The wrist of a robot arm is a box: a top plate and a bottom plate, drawn together by posts, with two upright cheeks between them. This cheek also takes the link that keeps the claw level.

Measured from the wrist pivot, x to the rear and z up:
- Wrist pivot: M3 screw at 0, 0, turning in the cheek.
- Levelling link: M3 screw at x −8.45, z 18.1, pulling up to 4 N.
- Top plate: underside at z 6.5, 3 mm thick.
- Bottom plate: top face at z −8.5, 3 mm thick.
- Both plates have a slot 9.15 × 3.25 mm, centred on x −8.45.
- The cheek is put in from below, before the bottom plate goes on.

No glue and no screws of its own. 2,000 a year.

The two plates can hold this cheek by themselves if it has shoulders for both. Its body is exactly 15 mm high, from z −8.5 to 6.5, so it fills the space between the plates. A tab 9 mm wide enters the bottom plate's slot.

On top, the part that carries the levelling link is a straight mast, also 9 mm wide over its whole height. It has to pass up through the slot, so it can't widen at its head. The head is rounded at 4 mm and leaves 2.9 mm beside the 3.2 mm hole.

A pull of 4 N acts 8.6 mm above the top plate: 34 N mm on a 9 × 3 mm section, below 1 MPa. Laser-cut 3 mm acrylic is therefore ample, fits the slots and needs no tooling.

The body runs from x −15 to 5.5, which puts 3.9 mm of material behind the pivot hole. Its rear corners have a 4 mm radius.

CAD program (CadQuery, mm):

```python
"""Mast cheek, drawn flat with the wrist pivot at the origin: y here is the brief's z, and z is the thickness."""

import math
import cadquery as cq

SHEET = 3
M3_HOLE = 3.2
TAB_LEAD = 0.4
LINK_OFFSET, LINK_ANGLE = 20, 115  # from the wrist pivot to the levelling link's screw
WRIST_POST = 15
WRIST_UNDER = 6.5
WRIST_FLOOR = WRIST_UNDER - WRIST_POST
CHEEK_FRONT, CHEEK_REAR, CHEEK_TAB_W = -15, 5.5, 9  # the body's two ends, and the width of tab and mast


def polar(length, angle, origin=(0, 0)):
    return (origin[0] + length * math.cos(math.radians(angle)), origin[1] + length * math.sin(math.radians(angle)))


MAST = polar(LINK_OFFSET, LINK_ANGLE)

left, right, under = MAST[0] - CHEEK_TAB_W / 2, MAST[0] + CHEEK_TAB_W / 2, WRIST_FLOOR - SHEET
top = MAST[1] + CHEEK_TAB_W / 2

outline = [
    (CHEEK_FRONT, WRIST_FLOOR), (left, WRIST_FLOOR), (left, under), (right, under), (right, WRIST_FLOOR),
    (CHEEK_REAR, WRIST_FLOOR), (CHEEK_REAR, WRIST_UNDER), (right, WRIST_UNDER), (right, top), (left, top),
    (left, WRIST_UNDER), (CHEEK_FRONT, WRIST_UNDER),
]

result = (
    cq.Workplane("XY")
    .polyline(outline).close()
    .extrude(SHEET)
    .edges("|Z and >X").fillet(4)
    .edges("|Z and >Y").fillet(CHEEK_TAB_W / 2 - 0.5)
    .edges("|Z and <Y").fillet(TAB_LEAD)
    .cut(cq.Workplane("XY").pushPoints([(0, 0), MAST]).circle(M3_HOLE / 2).extrude(SHEET))
)
```
